- Two of these form a clamp that draws two rims of a robot arm together, and that a fitter opens with a hex key.
- Datum: the plane where the rims meet, on the arm's axis. Together the rims are Ø122 and 7.2 mm wide at the edge. Their 30° flanks run down to necks of Ø116.
- Face teeth between the rims, with flanks at 30° to the rim's face, pass 433 Nm at a radius of 56 mm. This pushes the rims apart with 13 kN before friction. The arm's load also bends the joint, with up to 433 Nm.
- The housings on each side are Ø150, and their shoulders stand 16 mm apart. A rubber band, Ø145.8 inside and 2.3 mm thick, must cover the clamp and end flush with them.
- Three clamps an arm: 9,000 halves a year.

The clamp has to beat the teeth's push and the bending with few screws. A V-groove with the rims' 30° flanks multiplies the pull: two M5 screws at 7 kN give π × 7 / tan 38.5° = 28 kN at a friction of 0.15. At the same friction the teeth push with 7.7 / tan 38.5° = 9.7 kN, and at the worst edge the bending counts as 2 × 433 / 0.056 = 15,500 N. Together that is 25 kN, so the rims stay shut with a tenth to spare, and both screws need their full 6 Nm. The groove has 0.4 mm of radial play at its lip and root, so only the flanks touch.

Under each screw head the pressure is 7,000 N / 33 mm² = 212 MPa, which calls for 7075-T6. The profile is turned as a ring and the ends are milled.

One end is counterbored and the other tapped, so two equal halves make a clamp and only one piece is stocked. The halves stop 3 mm apart, which leaves room to tighten. The M5×20 screw has 11.5 mm of thread in the far half. The outside is Ø147, which leaves 1.5 mm for the band, and the width of 14.4 mm leaves 0.8 mm to each shoulder. The 2.3 mm band hardly thins as it stretches, and would stand 0.8 mm proud of the housings: it must be moulded 1.5 mm thick to end flush. A flat removes the thin edge beside the counterbore.

CAD program (build123d, mm):

```python
"""Clamp half L."""

import math
from types import SimpleNamespace as Sizes
from build123d import *

ARM_LOCK = Sizes(name="Brake", body=20, thread=10, pitch=1, pin=6, armature=9, forces="6 N at full stroke, spring 3.2 to 4.2 N", grams=(50, 9))
WRIST_LOCK = Sizes(name="Wrist brake", body=17, thread=8, pitch=0.75, pin=5, armature=8, forces="4.5 N at full stroke, spring 2.5 to 3.5 N", grams=(35, 7))
LARGE = Sizes(
    tag="L", r=75, leg=125, band=8, blend=9, knee=82, cap_tilt=23, cap_rise=55, cap_end=-50, field=(-10.5, 24.5),
    wall=5, port_wall=7, port_cone=18, spigot=33, lid_spigot=45, gland_depth=4.3, peg=22,  # housing
    rim=61, rim_edge=3.6, bore=52, neck_fillet=1.5, teeth=24, clamp_screw=5, clamp_length=20, clamp_at=66.3, clamp_seat=7, clamp_cheek=13,  # coupling
    gear_size=32, gear=72, wave=40, spline=55.5, race=57.5, journal=56, nose=14, nose_seal=17.5, nose_width=4,  # gear and main bearing
    screw=5, screws=12, gear_circle=66, gear_length=55, hold_length=45, out_circle=50, out_length=35,
    z_web=6.2, z_spline=15, z_race=29, z_hat=48, z_frame=52, z_shoulder=60, z_stator=56, z_brake=102, z_room=77,
    stator=55, air_gap=38, end_turns=6, rotor_rim=6.5, rotor_seat=18.5, shaft=15, shaft_bore=11.5, shaft_end=13, hub=27.5, bearing=21, bearing_name="ball bearing 6806-2RS",
    tube=10, tube_bore=8.5, tube_bearing=13.5, tube_bearing_name="ball bearing 6704-2RS",
    brake_seat=16, disc=22.5, lock=ARM_LOCK, lugs=4, pin_circle=33, ring=21, board=42, post_circle=36,
    lead_circle=37.5, lead=3.1, lead_exit=52, notch=33, core=3.1, terminal=(14.5, 19), port_heading=5, tie_at=16.5, port_bend=19,  # wiring
    motor="4.8 Nm and 32 A rated, 10 Nm peak", rated=370, peak=433, speed=180, spring="wave spring 45x32.6, two nested turns, 2.6 high, 315 N at 1.6", preload=150,
    grams=Sizes(stator=1360, rotor=555, wave=380, flexspline=290, spline=460, inner=715, outer=850))
MEDIUM = Sizes(
    tag="M", r=60, leg=94.7, band=8, blend=7, knee=60, cap_tilt=21, cap_rise=47, cap_end=-6, field=(-5.5, 18.5),
    wall=4.5, port_wall=6, port_cone=12, spigot=24.5, gland_depth=3.7, peg=16,  # housing
    rim=48, rim_edge=3.6, bore=39, neck_fillet=1.5, teeth=18, clamp_screw=4, clamp_length=16, clamp_at=52.5, clamp_seat=6, clamp_cheek=11,  # coupling
    gear_size=25, gear=57, wave=31, spline=42.5, race=44.5, journal=43, nose=11, nose_seal=14, nose_width=4,  # gear and main bearing
    screw=4, screws=12, gear_circle=52, gear_length=40, hold_length=30, out_circle=38, out_length=25,
    z_web=5.2, z_spline=13, z_race=23, z_hat=38, z_frame=41, z_shoulder=47, z_stator=44, z_brake=79, z_room=62,
    stator=41, air_gap=29, end_turns=4, rotor_rim=5.5, rotor_seat=15, shaft=12.5, shaft_bore=9.5, shaft_end=11, hub=24.5, bearing=18.5, bearing_name="ball bearing 6805-2RS",
    tube=8.5, tube_bore=7, tube_bearing=11.5, tube_bearing_name="ball bearing 6703-2RS",
    brake_seat=14, disc=20, lock=ARM_LOCK, lugs=4, pin_circle=33, ring=21, board=42, post_circle=36,
    lead_circle=37.5, lead=2.1, lead_exit=39, notch=27, core=2.5, terminal=(14.5, 19), port_heading=5, tie_at=16.5, port_bend=19,  # wiring
    motor="2.2 Nm and 19 A rated, 5 Nm peak", rated=170, peak=204, speed=240, spring="wave spring 40x28.6, 3 high, 165 N at 1.6", preload=120,
    grams=Sizes(stator=575, rotor=280, wave=160, flexspline=135, spline=185, inner=325, outer=450))
SMALL = Sizes(
    tag="S", r=45, leg=79, band=7, blend=4, knee=51, cap_tilt=23, cap_rise=33.5, cap_end=-19, field=None,
    wall=4, port_wall=4.5, port_cone=6, spigot=19.5, lid_spigot=30, gland_depth=3.5, peg=22,  # housing
    rim=36, rim_edge=3, bore=28, neck_fillet=1.2, teeth=12, clamp_screw=3, clamp_length=12, clamp_at=39.7, clamp_seat=5, clamp_cheek=5,  # coupling
    gear_size=17, gear=43, wave=21, spline=30.5, race=32, journal=31, nose=9, nose_seal=12, nose_width=3,  # gear and main bearing
    screw=3, screws=8, gear_circle=39, gear_length=30, hold_length=25, out_circle=27, out_length=20,
    z_web=4.5, z_spline=11, z_race=17, z_hat=29, z_frame=31.5, z_shoulder=36, z_stator=33.5, z_brake=53.5, z_room=48,
    stator=31, air_gap=22, end_turns=3, rotor_rim=4.5, rotor_seat=12, shaft=10, shaft_bore=8, shaft_end=9.5, hub=20.5, bearing=16, bearing_name="ball bearing 6804-2RS",
    tube=7.5, tube_bore=6.25, tube_bearing=10.5, tube_bearing_name="ball bearing 6702-2RS",
    brake_seat=11, disc=15, lock=WRIST_LOCK, lugs=3, pin_circle=25, ring=15, board=31, post_circle=26.5,
    lead_circle=26.5, lead=1.5, lead_exit=28.5, notch=13, core=2.5, terminal=(13, 14.5), port_heading=15, tie_at=13.5, port_bend=8,  # wiring
    motor="0.65 Nm and 7 A rated, 1.5 Nm peak", rated=50, peak=70, speed=300, spring="wave spring 30x22.6, 2.6 high, 77 N at 1.6", preload=100,
    grams=Sizes(stator=175, rotor=95, wave=50, flexspline=65, spline=65, inner=150, outer=235))
PITCH = {2: 0.4, 2.5: 0.45, 3: 0.5, 4: 0.7, 5: 0.8, 6: 1}
CLEAR = {2: 2.4, 2.5: 2.9, 3: 3.4, 4: 4.5, 5: 5.5, 6: 6.6, 8: 9}
HEAD = {2: 3.8, 2.5: 4.5, 3: 5.5, 4: 7, 5: 8.5, 6: 10}
LEAD_IN = 0.5
TIGHT = 0.01  # a side, on press fits
FLANK = math.tan(math.radians(30))
V_DEPTH = 3
SEAL_STEP = 2.5
CLAMP_PLAY, CLAMP_SPLIT, CLAMP_SIDE = 0.4, 1.5, 0.8
BAND_WALL = 1.5
BRIGHT_RIM = 1.5  # the seal ring's edge beside the band
GLAND = 1.6
BEARING_WIDTH, BEARING_LIP, LIP_HEIGHT = 7, 1.5, 1.8
PRELOAD_SPRING = 1
PLATE_LIP = 1
SPLINE_SPIGOT = 3
FLANGE_PILOT = 2.3
COLLAR = 1.2
WAVE_HUB = 3
DISC, LINING, STAR, WAVE_SPRING, NUT, NUT_ROOM = 1, 1, 1.5, 1.6, 3, 1.3
FLAT_DEPTH = 0.9
PLATE_SCREW = 3
WRIST_PLATE_SCREW = 2
TUBE_STEP = 0.3
TUBE_BEARING_WIDTH = 4
RING_WIDTH, READ_GAP = 3, 0.4
READ_HEAD = (7, 16, 2.5)
POST, BOARD = 11, 1.6
for s in (LARGE, MEDIUM, SMALL):  # what follows from the sizes above
    s.neck = s.rim - V_DEPTH
    s.step = s.rim - SEAL_STEP
    s.clamp = s.r - BAND_WALL
    s.clamp_relief = (s.clamp_at + 0.4 * HEAD[s.clamp_screw], s.clamp_cheek)
    s.key_pin = (s.bore + s.neck) / 2
    s.out_bore = s.out_circle + HEAD[s.screw] / 2 + 0.4
    s.frame = s.gear_circle - s.screw / 2 - 2.2
    s.plate_circle = (s.stator + s.frame) / 2
    s.plate_screw = WRIST_PLATE_SCREW if s is SMALL else PLATE_SCREW
    s.collar = s.gear - COLLAR
    s.pilot = s.wave + 2
    s.spline_spigot = s.wave + 3
    s.tube_seat = s.tube + TUBE_STEP
    s.tube_end = s.tube - TUBE_STEP
    s.hub_seat = s.shaft - 0.5
    s.encoder_hub = s.shaft + 2
    s.flat = s.brake_seat - FLAT_DEPTH
    s.bearing_seat = s.bearing - TIGHT / 2
    s.hold_angle = 180 / s.screws
    s.dowel_angle = 90 + s.hold_angle
    s.lip = s.bearing - LIP_HEIGHT
    s.cover_circle = (s.bearing + s.hub) / 2
    s.read_circle = s.ring + READ_GAP + READ_HEAD[0] / 2
    s.z_rim = s.band + 0.2
    s.z_mouth = s.z_rim + BRIGHT_RIM + GLAND
    s.z_seal = s.z_rim + 0.7
    s.z_pilot = s.z_spline + FLANGE_PILOT
    s.z_nose_seal = s.z_pilot - s.nose_width - 0.3
    s.z_wave = s.z_spline + SPLINE_SPIGOT
    s.z_wave_hub = s.z_race + SPLINE_SPIGOT + WAVE_HUB
    s.z_gear_screw = s.z_shoulder + 2 * s.screw - s.gear_length
    s.z_hold_screw = s.z_shoulder - 0.7 - s.hold_length
    s.z_front_bearing = s.z_stator - BEARING_LIP - BEARING_WIDTH
    s.z_collar = s.z_brake - 0.5
    s.z_star = s.z_collar + DISC + LINING
    s.z_spring = s.z_star + STAR + LINING + DISC
    s.z_nut = s.z_spring + WAVE_SPRING
    s.z_bearing = s.z_nut + NUT + NUT_ROOM
    s.z_hub = s.z_bearing + BEARING_WIDTH
    s.z_plate = s.z_hub + PRELOAD_SPRING + PLATE_LIP
    s.z_motor_ring = s.z_plate + 0.5
    s.z_tube_bearing = s.z_plate + 1.5
    s.z_output_ring = s.z_tube_bearing + TUBE_BEARING_WIDTH + 0.4
    s.z_tube_end = s.z_output_ring + RING_WIDTH
    s.z_board = s.z_plate + POST
    s.z_top = s.z_board + BOARD


def corners(profile):
    """A turned outline with its chamfers drawn. Points are (r, z), (r, z, chamfer) or (r, z, 0, radius of the arc that ends there)."""
    out = []
    for k, (r, z, *more) in enumerate(profile):
        if more and more[0]:
            for r1, z1, *_ in (profile[k - 1], profile[(k + 1) % len(profile)]):
                part = more[0] / math.hypot(r1 - r, z1 - z)
                out.append((r + (r1 - r) * part, z + (z1 - z) * part, 0))
        else:
            out.append((r, z, more[1] if len(more) > 1 else 0))
    return out


def section(profile):
    points = corners(profile)
    with BuildSketch(Plane.XZ) as sketch:
        with BuildLine():
            for a, b in zip(points[-1:] + points, points):
                RadiusArc(a[:2], b[:2], b[2]) if b[2] else Line(a[:2], b[:2])
        make_face()
    return sketch.sketch.face()


def turned(profile):
    return Solid.revolve(section(profile), 360, Axis.Z)


def drilled(d, z0, z1):
    return Solid.make_cylinder(d / 2, abs(z1 - z0), Plane.XY.offset(min(z0, z1)))


def tapped(d, z, depth, pitch=None):
    """A blind thread from z, upward or (with a negative depth) downward, with its tap drill and the drill's point."""
    pitch, way = pitch or PITCH[d], math.copysign(1, depth)
    core, end = (d - pitch) / 2, z + depth + way * 2 * pitch
    return turned([(0, z), (d / 2, z), (d / 2, z + depth), (core, z + depth), (core, end), (0, end + way * core * math.tan(math.radians(20)))])


def clamp_profile(s):
    side, lip, root = s.band - CLAMP_SIDE, s.neck + CLAMP_PLAY, s.rim + CLAMP_PLAY
    at = lambda r: s.rim_edge + (s.rim - r) * FLANK
    return [(lip, -side, 0.4), (s.clamp, -side, LEAD_IN), (s.clamp, side, LEAD_IN), (lip, side, 0.4), (lip, at(lip)), (root, at(root)), (root, -at(root)), (lip, -at(lip))]


def clamp_thread(s):
    return s.clamp_length - s.clamp_seat - CLAMP_SPLIT + 2 * PITCH[s.clamp_screw]


L = LARGE
s = L

with BuildPart() as part:
    revolve(section(clamp_profile(s)), Axis.Z)
    split(bisect_by=Plane.ZX.offset(CLAMP_SPLIT), keep=Keep.TOP)
    with Locations(Pos(s.clamp_at, 0, 0) * Rot(-90, 0, 0)):
        add([drilled(CLEAR[s.clamp_screw], 0, s.r), drilled(HEAD[s.clamp_screw] + 0.5, s.clamp_seat, s.r)], mode=Mode.SUBTRACT)
    with Locations(s.clamp_relief):  # takes off the feather edge of the counterbore
        Box(s.r, s.r, s.r, align=(Align.MIN, Align.MIN, Align.CENTER), mode=Mode.SUBTRACT)
    with Locations(Pos(-s.clamp_at, 0, 0) * Rot(-90, 0, 0)):
        add(tapped(s.clamp_screw, CLAMP_SPLIT, clamp_thread(s)), mode=Mode.SUBTRACT)

result = part.part
```
